We need the closed end plate of a rodless air cylinder, 5,000 a year. It holds a tube and two guide shafts, and turns the air round from one shaft into the tube (0.7 MPa, proof 1.05).

Datum: bed z = 0, tube axis x = 0, depth from the inner face.
- Tube: 16.6 mm outside, z = 21.5, enters 9 mm. It must not shift or leak.
- Hollow shaft: 11.94 mm, x = -26, z = 13, shoulder at 5 mm, then a 10 mm M8 x 1 spigot with a 4 mm bore.
- Solid shaft: 11.94 mm, x = 26, z = 13, ends at 5 mm, tapped M6.
- Stop bolt: M8 x 1, x = 26, z = 29. Its 6.5 mm soft tip reaches 3 mm deep and bulges to 7.3 mm.
- Bed bolts: x = ±15, depth 6.5 mm, M5 from above or M6 from below.
- Switch rail: on the face x = 37.5, M3 at z = 16, depth 9 mm.

Tooling passes at z = 40. Depth available: 30 mm.

The air path sets the thickness. The spigot ends 15 mm deep, so the 3.5 mm cross drilling lies at 18.5 mm, and 22.5 mm of plate leaves 2 mm behind its plugged mouth. The drilling comes from the left side, crosses the spigot's hole and meets a 3 mm feed into the tube. A pressed 4 mm ball closes it.

The tube first passes an O-ring groove in a 16.7 mm seat, then enters a 16.57 mm bore that grips it by 0.03 mm. The hollow shaft has its own O-ring groove. An M6 screw in a counterbore pulls the solid shaft against its seat.

An 8.2 mm counterbore, 3.5 mm deep, gives the stop's tip room to bulge clear of the thread.

Both kinds of bed bolt share one hole. Drill the M6 thread's core 5.2 mm, not the usual 5 mm, so that an M5 bolt passes through it, and stop the 5.6 mm hole from above where the thread begins, at z = 10.

I choose 6063-T6, sawn from an extrusion, machined and anodised. The die forms the 39 mm high section and its two 2.5 mm feet, with a 0.5 mm relief between them, so the plate stands without rocking.

CAD program (FreeCAD, mm):

```python
"""Thick plate. Turns the air round: from the hollow shaft through a cross drilling into the tube."""

import FreeCAD as App
import Part
from FreeCAD import Vector
from math import radians, tan

STROKE = 300
BLOCK_L = 60
STOP_PROUD = 1
GAP = STROKE + BLOCK_L + 2 * STOP_PROUD
TUBE_Z = 21.5
SHAFT_X, SHAFT_Z = 26, 13
STOP_Z = 29
EDGE = 0.3
DRILL_POINT = 140
TAP_DRILL = {3: 2.5, 4: 3.3, 5: 4.2, 6: 5, 8: 7}
MOUTH = 0.2
PLATE_W, PLATE_H = 75, 39
THICK_T = 22.5
SETBACK, SETBACK_Z = 0.5, 33.5
FOOT_LAND, FOOT_RELIEF = 2.5, 0.5
FIX_PITCH, FIX_INSET = 30, 6.5
FIX_D, FIX_CBORE_D, FIX_CBORE_DEPTH = 5.6, 9.5, 5
FIX_THREAD = 6
FIX_THREAD_DEPTH = 9.5
SEAT_DEPTH = 5
TUBE_SEAT_D, TUBE_PRESS = 16.7, 0.03  # behind its gasket the thick plate's seat grips the tube
NEAR_TUBE_DEPTH = 9
TUBE_GROOVE_D, SHAFT_GROOVE_D = 19.1, 14.3
GASKET_GROOVE_W, GASKET_INSET = 2, 2.5
END_CLEAR_D = 6.6
END_CBORE_D = 11
END_CBORE_DEPTH = 6.5
SPIGOT_TAP_DEPTH, SPIGOT_DRILL_DEPTH = 16.5, 19.5
PASSAGE_Z, PASSAGE_INSET = 15.5, 18.5  # return passage
CROSS_D, CROSS_DEPTH, FEED_D, FEED_DEPTH = 3.5, 38.5, 3, 19
BALL_SEAT_D, BALL_SEAT_DEPTH, BALL_DRILL_D, BALL_DRILL_DEPTH = 3.95, 4, 3.8, 4.6
TUBE_D = 16.6
GUIDE_D = 12
SPIGOT = 8
STOP_THREAD = 8
TIP_ROOM_D, TIP_ROOM_DEPTH = 8.2, 3.5  # the tip bulges here, clear of the plate's thread
RAIL_L, RAIL_AT = 384, -2
SLOT_Z = 16
RAIL_SCREW = 3
RAIL_HOLE_INSET = 4
RAIL_TAP_DEPTH, RAIL_DRILL_DEPTH = 4.8, 5.6
RAIL_SCREWS_Y = [RAIL_AT + side * (RAIL_L / 2 - RAIL_HOLE_INSET) for side in (-1, 1)]


def hole(at, into, d, depth):
    """A plain hole that enters at a point and runs along into."""
    return Part.makeCylinder(d / 2, depth, at, into)


def point_length(d):
    return d / 2 / tan(radians(DRILL_POINT / 2))


def drilled(at, into, d, depth):
    """A blind hole that ends in the drill's point."""
    return [
        hole(at, into, d, depth),
        Part.makeCone(d / 2, 0, point_length(d), at + into * depth, into),
    ]


def tapped(at, into, thread, depth, drill_depth=None):
    """A thread with a chamfered mouth, and the tap drill's hole under it if it is blind."""
    tools = [
        hole(at, into, thread, depth),
        Part.makeCone(thread / 2 + MOUTH, thread / 2, MOUTH, at, into),
    ]
    if drill_depth:
        tools += drilled(at, into, TAP_DRILL[thread], drill_depth)
    return tools


def seat(at, into, d, depth, groove_d=None):
    """A bored seat with its lead-in, and the groove of its gasket."""
    tools = [
        hole(at, into, d, depth),
        Part.makeCone(d / 2 + EDGE, d / 2, EDGE, at, into),
    ]
    if groove_d:
        groove_at = at + into * (GASKET_INSET - GASKET_GROOVE_W / 2)
        tools.append(hole(groove_at, into, groove_d, GASKET_GROOVE_W))
    return tools


def plate_section(thickness, out):
    """The extruded section of an end plate in (y, z); its inner face is y = 0, its outer face lies toward out."""
    corners = [
        (0, 0), (FOOT_LAND, 0), (FOOT_LAND + FOOT_RELIEF, FOOT_RELIEF),
        (thickness - FOOT_LAND - FOOT_RELIEF, FOOT_RELIEF), (thickness - FOOT_LAND, 0), (thickness, 0),
        (thickness, PLATE_H - EDGE), (thickness - EDGE, PLATE_H),
        (SETBACK + EDGE, PLATE_H), (SETBACK, PLATE_H - EDGE),
        (SETBACK, SETBACK_Z + SETBACK), (0, SETBACK_Z),
    ]
    points = [Vector(-PLATE_W / 2, out * y, z) for y, z in corners]
    return Part.Face(Part.makePolygon(points + [points[0]]))


def plate_holes(thickness, out, tube_seat_d, tube_seat_depth, solid_seat_depth, rail_screw_y):
    """The holes that both end plates have."""
    inward, outward = Vector(0, -out, 0), Vector(0, out, 0)
    up, down = Vector(0, 0, 1), Vector(0, 0, -1)
    tools = []
    for side in (-1, 1):
        x, y = side * FIX_PITCH / 2, out * FIX_INSET
        top = Vector(x, y, PLATE_H)
        tools += seat(top, down, FIX_CBORE_D, FIX_CBORE_DEPTH)
        tools.append(hole(top, down, FIX_D, PLATE_H))
        tools += tapped(Vector(x, y, FOOT_RELIEF), up, FIX_THREAD, FIX_THREAD_DEPTH)

    tube = Vector(0, 0, TUBE_Z)
    tools += seat(tube, outward, TUBE_SEAT_D, GASKET_INSET, TUBE_GROOVE_D)
    tools.append(hole(tube, outward, tube_seat_d, tube_seat_depth))

    tools += seat(Vector(SHAFT_X, 0, SHAFT_Z), outward, GUIDE_D, solid_seat_depth)
    shaft_end = Vector(SHAFT_X, out * thickness, SHAFT_Z)
    tools.append(hole(shaft_end, inward, END_CLEAR_D, thickness))
    tools.append(hole(shaft_end, inward, END_CBORE_D, END_CBORE_DEPTH))

    tools += tapped(Vector(SHAFT_X, out * thickness, STOP_Z), inward, STOP_THREAD, thickness)
    tools.append(hole(Vector(SHAFT_X, 0, STOP_Z), outward, TIP_ROOM_D, TIP_ROOM_DEPTH))

    tools += tapped(Vector(PLATE_W / 2, rail_screw_y, SLOT_Z), Vector(-1, 0, 0),
                    RAIL_SCREW, RAIL_TAP_DEPTH, RAIL_DRILL_DEPTH)
    return tools


plate = plate_section(THICK_T, -1).extrude(Vector(PLATE_W, 0, 0))
holes = plate_holes(THICK_T, -1, TUBE_D - TUBE_PRESS, NEAR_TUBE_DEPTH, SEAT_DEPTH, RAIL_SCREWS_Y[0] + GAP / 2)

back = Vector(0, -1, 0)
hollow_shaft = Vector(-SHAFT_X, 0, SHAFT_Z)
holes += seat(hollow_shaft, back, GUIDE_D, SEAT_DEPTH, SHAFT_GROOVE_D)
holes.append(hole(hollow_shaft, back, SPIGOT, SPIGOT_TAP_DEPTH))
holes += drilled(hollow_shaft, back, TAP_DRILL[SPIGOT], SPIGOT_DRILL_DEPTH)

holes += drilled(Vector(0, 0, PASSAGE_Z), back, FEED_D, FEED_DEPTH)

right = Vector(1, 0, 0)
cross = Vector(-PLATE_W / 2, -PASSAGE_INSET, PASSAGE_Z)
holes += seat(cross, right, BALL_SEAT_D, BALL_SEAT_DEPTH)
holes += drilled(cross, right, BALL_DRILL_D, BALL_DRILL_DEPTH)
holes += drilled(cross, right, CROSS_D, CROSS_DEPTH)

for tool in holes:
    plate = plate.cut(tool)

result = plate.removeSplitter()
Part.show(result)
```
